Cover the front of a robot's left forearm, from elbow to wrist.

Datum: centre of the elbow axis, along y. x to the body, y forward, z up with the arm hanging; halves part at y 0.

- Fork leg: y 23 to 26, with 5 mm holes at x 0, z −14 and −37.
- Two slip-fit 3 mm dowels at x ±7.5, z 0 end at y 32.5 and have to be kept in.
- The forearm folds 0 to 100° toward the body, with up to 4 N m and within visitors' reach, round an elbow ball of radius 33. The elbow's sleeve ends at z 19; on the body side its edge lies 48° above the horizontal.
- Wrist servo: 36 mm across, z −47 to −115. Leads reach x 34.5 beside it.
- The hand starts at z −132.9, about 31 mm in radius, and twists ±90°.
- Rear half: 2.9 mm screws at x ±25, z −78; sleeves end at y 8.
- 1,000 a year; knocks and cleaning.

The forearm is a smooth shell that tapers toward the hand, moulded in PC-ABS with a 2.4 mm wall. It bulges to 42 mm on the body side beside the servo, which leaves about 5 mm round the leads.

The upper rim follows the joint. An ear runs 17 mm above the elbow axis, 2 mm under the elbow's sleeve, and hides the fork. On the body side the rim drops along a line 55° below the horizontal. Folded by 100°, that line comes to 45° above it and stops about 3° short of the sleeve. There the two hard rims stand only 2 to 3 mm apart and can trap a finger: 4 N m presses with 125 N at 32 mm from the axis. On the side away from the body the rim opens as the forearm folds, and closes again to about 2 mm under the sleeve as it straightens, which can trap a finger too. Sharp edges would cut what they trap, so the rim's inner and outer edges are both rounded by 1 mm, which leaves 0.4 mm of the wall flat between them. The ear runs into the sloping line in a curve of 21.6 mm radius, so that the rounding meets no corner. The designers of the rear half and of the elbow's covers are asked to round their edges here by 1 mm too. The controller's designer is asked to limit the elbow's torque to 1.5 N m both ways, which is 47 N at 32 mm. Until that limit is set the rim can still press with 125 N, and until the neighbours' edges are rounded they can still cut; the robot must not meet visitors before both are done.

The lower end stops at z −131.1 and leaves 1.8 mm for the hand to twist.

Two 4.8 mm pegs in the fork's holes set the cover's position, so both seams stay even. Two posts end 0.3 mm before the dowels and keep them from creeping out. Cored bosses take the screws from the rear half, and a 1.5 mm lip aligns the long seam.

CAD program (build123d, mm):

```python
"""Left forearm front cover. z counts from the shoulder's roll axis, 205 above the elbow's; x points away from the body until the last step mirrors it."""

from functools import cache
from math import cos, pi, radians, sin, tan
from build123d import *

SHELL, COVER = 3, 2.4  # walls of the large shells and of the small covers
LAP, COVER_LAP, LAP_PLAY = 3, 1.5, 0.24  # stepped joint between two half shells
DRAFT = 1
WELL_FLOOR = 2
INSERT_D, INSERT_L = 5, 6
FAR = 700
ROLL_SERVO = (58, 32, 36, 14)
ELBOW_SERVO = (46, 28, 34, 11)
ELBOW_SERVO_HOLES = [(29, -7), (29, 7)]
HORN_PCD = 15
FORK_DOWEL, FORK_SEAT, FORK_DOWEL_FLOAT = (3, 14), 4.5, 0.3
TWIST_L = 68
TWIST_HORN = 5
ELBOW_Z = -205
WRIST_Z = -337
ELBOW_EAR = 17
ELBOW_NOTCH = (42, 35)
FOREARM_ROUND = 1  # on both edges of the forearm's rim, which can trap a finger
FOREARM_ROWS = [(25, -37, 39, 37), (-5, -38, 39, 38), (-35, -41, 39, 39), (-65, -42, 38.5, 39), (-95, -37, 36.5, 37), (-125, -33, 33, 33), (-150, -31, 31, 31)]  # z from the elbow, inner x, outer x, half depth
BRACKET = 3
BRACKET_PLAY = 0.15
SHOULDER_FORK, ELBOW_FORK = (26, 66, -46, 28, (-20, -54)), (23, 47, -29, 25, (-14, -37))  # half gap, drop, cover screws, width, cover pegs
FORK_SCREW_X = 6.5
PEG_HOLE = 5
PEG_PLAY = 0.2
LINK_BRACKET = 3
PALM_SCREWS = [(-8, -22), (8, -22), (0, -36)]
WRIST_FACE = ELBOW_Z - ELBOW_FORK[1] - TWIST_L - TWIST_HORN
JOIN_Y = 8  # where the bosses of two half covers meet
X = Vector(1, 0, 0)
Y = Vector(0, 1, 0)
SPIN = Plane(origin=(0, 0, 0), x_dir=-Y, z_dir=-X)  # radius and height of a body of revolution


def facing(at, way, across=None):
    """A place whose z points along way."""
    return Location(Plane(origin=at, z_dir=way, x_dir=across))


def polar(r, angle):
    return r * cos(radians(angle)), r * sin(radians(angle))


def circle_of(pcd, count, start=0):
    return [polar(pcd / 2, start + 360 * k / count) for k in range(count)]


def outline(*path):
    """A face through corners; a list between two corners holds a point of an arc, or the points of a spline."""
    edges, start, between = [], path[0], []
    for step in (*path[1:], path[0]):
        if isinstance(step, list):
            between = step
            continue
        points = [Vector(p) for p in (start, *between, step)]
        edges.append(Edge.make_spline(points) if len(points) > 3 else Edge.make_three_point_arc(*points) if between else Edge.make_line(*points))
        start, between = step, []
    face = Face(Wire(edges))
    return face if face.normal_at().Z > 0 else -face


def spun(*path):
    return Solid.revolve(SPIN * outline(*path), 360, Axis.Z)


def slab(x=(-FAR, FAR), y=(-FAR, FAR), z=(-FAR, 2 * FAR)):
    return Solid.make_box(x[1] - x[0], y[1] - y[0], z[1] - z[0], Plane((x[0], y[0], z[0])))


def rod(d, start, end, draft=0):
    """A round along z, d across at its start, that widens by its draft."""
    return spun((0, start), (d / 2, start), (d / 2 + abs(end - start) * tan(radians(draft)), end), (0, end))


def along_y(x, z, y=0):
    return facing((x, y, z), Y, X)


def lofted(rows):
    """A smooth body through ellipses: z, from x, to x, half depth."""
    rings = [Pos((x0 + x1) / 2, 0, z) * Rot(0, 0, -90) * oval(depth, (x1 - x0) / 2) for z, x0, x1, depth in rows]
    return Solid.make_loft(rings)


def oval(a, b):
    ring = [Vector(a * cos(k * pi / 12), b * sin(k * pi / 12)) for k in range(24)]
    return Wire([Edge.make_spline(ring, periodic=True, parameters=list(range(25)))])


def half_shell(body, wall, lip, trim=lambda shell: shell):
    """The half of a hollow body on +y, trimmed before its joint is cut. One of a pair has the lip of the stepped joint, the other its rebate."""
    lap = LAP if wall == SHELL else COVER_LAP
    shell = trim((body(0) & slab(y=(-lap * lip, FAR))) - body(wall))
    if lip:
        return shell - (slab(y=(-FAR, 0.02)) - body(wall / 2 + LAP_PLAY / 2))
    return shell - (body(wall / 2 - LAP_PLAY / 2) & slab(y=(-1, lap + LAP_PLAY)))


WELLS = {2.9: (3.2, 6.2, 1.4), 3: (3.4, 6.4, 1.4), 3.5: (3.9, 7.4, 1.8), 4: (5, 8.6, 1.8)}  # hole, bore, wall
BOSSES = {2.2: (1.7, 4.8), 2.9: (2.3, 6), 3.5: (2.8, 7), 4: (INSERT_D, 9)}  # pilot, outside


def well_room(screw, reach=90):
    """What a recessed screw needs: its hole through the floor, and the bore for its head."""
    hole, bore, _ = WELLS[screw]
    return spun((0, -0.2), (hole / 2, -0.2), (hole / 2, WELL_FLOOR), (bore / 2, WELL_FLOOR), (bore / 2 + reach * tan(radians(DRAFT)), reach), (0, reach))


def add_wells(screw, places, within):
    """Sleeves for recessed screws, from each place up to the wall."""
    for at in places:
        add(at * rod(WELLS[screw][1] + 2 * WELLS[screw][2], 0, 80, DRAFT) & within)
        add(at * well_room(screw), mode=Mode.SUBTRACT)


def add_bosses(screw, places, within):
    """Cored bosses for thread-forming screws or M4 inserts, from each place up to the wall."""
    pilot, outside = BOSSES[screw]
    for at in places:
        hole = spun((0, -1), (pilot / 2, -1), (pilot / 2, INSERT_L), (pilot / 2 - 60 * tan(radians(0.6)), INSERT_L + 60), (0, INSERT_L + 60))
        add(at * (rod(outside, 0, 64, 0.6) - hole) & within)


def between(low, high, r_low, r_high, bevel=20):
    """What lies between two seams, whose edges are bevelled outward."""
    slope = tan(radians(bevel))
    return spun((0, low - 6 * slope), (r_low - 6, low - 6 * slope), (r_low + 6, low + 6 * slope), (FAR / 2, low + 6 * slope),
                (FAR / 2, high - 6 * slope), (r_high + 6, high - 6 * slope), (r_high - 6, high + 6 * slope), (0, high + 6 * slope))


NECK_SCREW_X, SHOULDER_SIDE = -51, ROLL_SERVO[2] / 2 + BRACKET_PLAY + BRACKET
HORN_DOWELS = circle_of(HORN_PCD, 2)
LINK_SIDE = ELBOW_SERVO[1] / 2 + BRACKET_PLAY + LINK_BRACKET
COVER_SCREWS = {  # screws that join the halves (x, z), screws into the metal (x, z), and the metal's face (y)
    "shoulder": ([(-49, -24.5), (-49, 24.5)], [(NECK_SCREW_X, 0)], SHOULDER_SIDE),
    "upper arm": ([(-28, -95), (28, -95)], [(x, SHOULDER_FORK[2]) for x in (-FORK_SCREW_X, FORK_SCREW_X)], SHOULDER_FORK[0] + BRACKET),
    "elbow": ([(-24, -146), (24, -146)], [(v, ELBOW_Z + u) for u, v in ELBOW_SERVO_HOLES], ELBOW_SERVO[2] / 2),
    "forearm": ([(-25, -283), (25, -283)], [(x, ELBOW_Z + ELBOW_FORK[2]) for x in (-FORK_SCREW_X, FORK_SCREW_X)], ELBOW_FORK[0] + BRACKET),
    "hand": ([(-13, -384), (13, -384)], [(x, WRIST_FACE + z) for x, z in PALM_SCREWS], LINK_SIDE),
}


def cover_wells(link, way=1):
    joins, fixes, face = COVER_SCREWS[link]
    return [(2.9, along_y(way * x, z, -JOIN_Y)) for x, z in joins] + [(3, along_y(way * x, z, face)) for x, z in fixes]


def add_fastenings(link, body, rear):
    if rear:
        for screw, at in cover_wells(link):
            add_wells(screw, [at], body(0.7))
    else:
        add_bosses(2.9, [along_y(x, z, JOIN_Y) for x, z in COVER_SCREWS[link][0]], body(0.7))


def add_pegs(fork, axis_z, body, rear):
    """Two cored pegs line a cover up in its leg of the fork"""
    gap, r = fork[0], (PEG_HOLE - PEG_PLAY) / 2
    peg = spun((1.3, 0.3), (r - 0.4, 0.3), (r, 0.7), (r + 0.03, BRACKET + 0.3), (3.1, BRACKET + 0.3), (3.3, 20), (1.1, 20))
    add([along_y(0, axis_z + z, gap) * peg & body(0.7) for z in fork[4]])
    if not rear:
        add([along_y(x, axis_z + z, gap - FORK_SEAT + FORK_DOWEL[1] + FORK_DOWEL_FLOAT) * rod(2.4, 0, 10, DRAFT) & body(0.7) for x, z in HORN_DOWELS])


@cache
def forearm_body(inset):
    return lofted([(ELBOW_Z + z, x0 + inset, x1 - inset, depth - inset) for z, x0, x1, depth in FOREARM_ROWS])


def cut_forearm_rim(shell):
    """Cuts the rim and rounds both its edges, while the wall still has its full thickness at the joint."""
    fold = lambda r: Vector(polar(r, -90 - ELBOW_NOTCH[1]))
    hollow = (32**2 - ELBOW_EAR**2) / (2 * ELBOW_EAR)  # radius of the arc that leads from the ear into the fold's line
    centre = fold(32) + Vector(polar(hollow, 180 - ELBOW_NOTCH[1]))
    ear_end = centre.normalized() * ELBOW_EAR
    middle = centre + (fold(32) + ear_end - centre * 2).normalized() * hollow
    rim = outline((60, ELBOW_EAR), (0, ELBOW_EAR), [polar(ELBOW_EAR, 150)], ear_end, [middle], fold(32), fold(100), (-60, 60), (60, 60))
    with BuildPart() as wall:
        add(shell)
        add(Solid.extrude(Pos(0, -10, ELBOW_Z + 1.4) * Plane.XZ.location * rim, (0, 60, -1.8)), mode=Mode.SUBTRACT)
        curved = wall.edges().filter_by(GeomType.LINE, reverse=True)
        fillet([edge for edge in curved if edge.center().Y > 1 and edge.center().Z > WRIST_Z], FOREARM_ROUND)  # neither the seam's edges nor the lower end's
    return wall.part


@cache
def make_forearm_cover(rear):
    """Its rim runs over the elbow's axis in an ear, and drops on the side that folds."""
    with BuildPart() as cover:
        add(half_shell(forearm_body, COVER, lip=not rear, trim=cut_forearm_rim))
        add(between(WRIST_Z + 0.9, 0, 31, 60), mode=Mode.INTERSECT)
        add_fastenings("forearm", forearm_body, rear)
        add_pegs(ELBOW_FORK, ELBOW_Z, forearm_body, rear)
    return cover.part


piece = make_forearm_cover(rear=False)

with BuildPart() as other:
    add(piece)
    mirror(about=Plane.YZ, mode=Mode.REPLACE)

result = other.part
```
